Three gears in a row carry the drive across the side of a robot's wrist, from one shaft to a parallel one 99 mm away, at the same speed and in the same direction. Design the gear for the two outer places; one design must serve both.

The idler between them has 33 teeth, module 1.5, 20°, and its axis is 49.5 mm from each shaft. From a spacer's face, idler and shaft end both lie at 0 to 11. The shaft is 12.01 mm across, with a key 4 wide and 10 long from 0 to 10. The cover leaves a room 56 mm across and 14 deep.

Torque peaks at 8.2 Nm and reverses; speed is about 2,430 rpm. Grease is packed once, for life. With two in each robot, that is 2,000 a year.

Equal speed needs as many teeth as the other outer gear, and the 49.5 mm centres give 33 at module 1.5. The tips measure 52.5 mm, which leaves nearly 2 mm to the cover all round.

I make a plain disc, 11 mm wide, level with the idler and the shaft's end. It has no hub, so it can go on either way round and fits both shafts.

Nothing holds it from outside, so the bore is 11.99 mm for a press on the 12.01 shaft, up to the spacer. The keyway, 4 wide and 1.8 deep, carries the torque.

The teeth take 8.2 / 0.02475 = 331 N, or about 56 MPa at the root. That is low, but the grease is never changed, so wear decides: 16MnCr5, hobbed, case-hardened and ground.

The model, in FreeCAD:

```python
"""Side gear, with its shaft along z. The spacer's face is at z = 115."""

import math
import FreeCAD as App
import Part
from FreeCAD import Vector

Z = Vector(0, 0, 1)
SEAT = 0.01
SHAFT = 12
KEY_WIDE, KEY_WAY = 4, 1.8  # the key's width, and its depth in the hub: DIN 6885 A at 12
KEYWAY_CORNER = 0.25
PRESSURE_ANGLE, BACKLASH = 20, 0.12

module, teeth = 1.5, 33
start, end = 115, 126
bore = SHAFT - SEAT
edge = 0.4


def polar(radius, angle):
    return radius * math.cos(math.radians(angle)), radius * math.sin(math.radians(angle))


def evenly(count, first=0):
    return [first + 360 * k / count for k in range(count)]


def spun(profile):
    """A profile of (radius, z), turned about z."""
    points = [Vector(r, 0, z) for r, z in profile]
    return Part.Face(Part.makePolygon([*points, points[0]])).revolve(Vector(0, 0, 0), Z, 360)


def half_gap(module, teeth, radius):
    """Half the angle of the gap between two involute teeth at a radius, in degrees."""
    pitch, pressure = module * teeth / 2, math.radians(PRESSURE_ANGLE)
    roll = math.acos(min(pitch * math.cos(pressure) / radius, 1))
    return math.degrees((math.pi * module / 2 + BACKLASH) / (2 * pitch) + math.tan(roll) - roll - math.tan(pressure) + pressure)


def keyway(wide, depth, start, end):
    slot = Part.makeBox(depth, wide, end - start, Vector(0, -wide / 2, start))
    middle = (start + end) / 2
    corners = [e for e in slot.Edges if e.CenterOfMass.x > depth - 0.01 and abs(e.CenterOfMass.z - middle) < 0.01]
    return slot.makeFillet(KEYWAY_CORNER, corners)


pitch, step = module * teeth / 2, 360 / teeth
root, tip = pitch - 1.25 * module, pitch + module
first = max(root, pitch * math.cos(math.radians(PRESSURE_ANGLE)))
flank = [(r, step / 2 - half_gap(module, teeth, r)) for r in (root, first, pitch, tip)]
edges = []
for middle in evenly(teeth):
    back, front = ([Vector(*polar(r, middle + side * half), start) for r, half in flank] for side in (-1, 1))
    following = Vector(*polar(root, middle + step - flank[0][1]), start)
    edges += [
        Part.makeLine(back[0], back[1]),
        Part.Arc(back[1], back[2], back[3]).toShape(),
        Part.makeLine(back[3], front[3]),
        Part.Arc(front[3], front[2], front[1]).toShape(),
        Part.makeLine(front[1], front[0]),
        Part.makeLine(front[0], following),
    ]

wheel = Part.Face(Part.Wire(edges)).extrude(Z * (end - start))
inside = [(bore / 2 + edge, start), (bore / 2, start + edge), (bore / 2, end - edge), (bore / 2 + edge, end)]
wheel = wheel.cut(spun([(0, start), *inside, (0, end)]))
wheel = wheel.cut(keyway(KEY_WIDE, SHAFT / 2 + KEY_WAY, start, end))

result = wheel
Part.show(result)
```
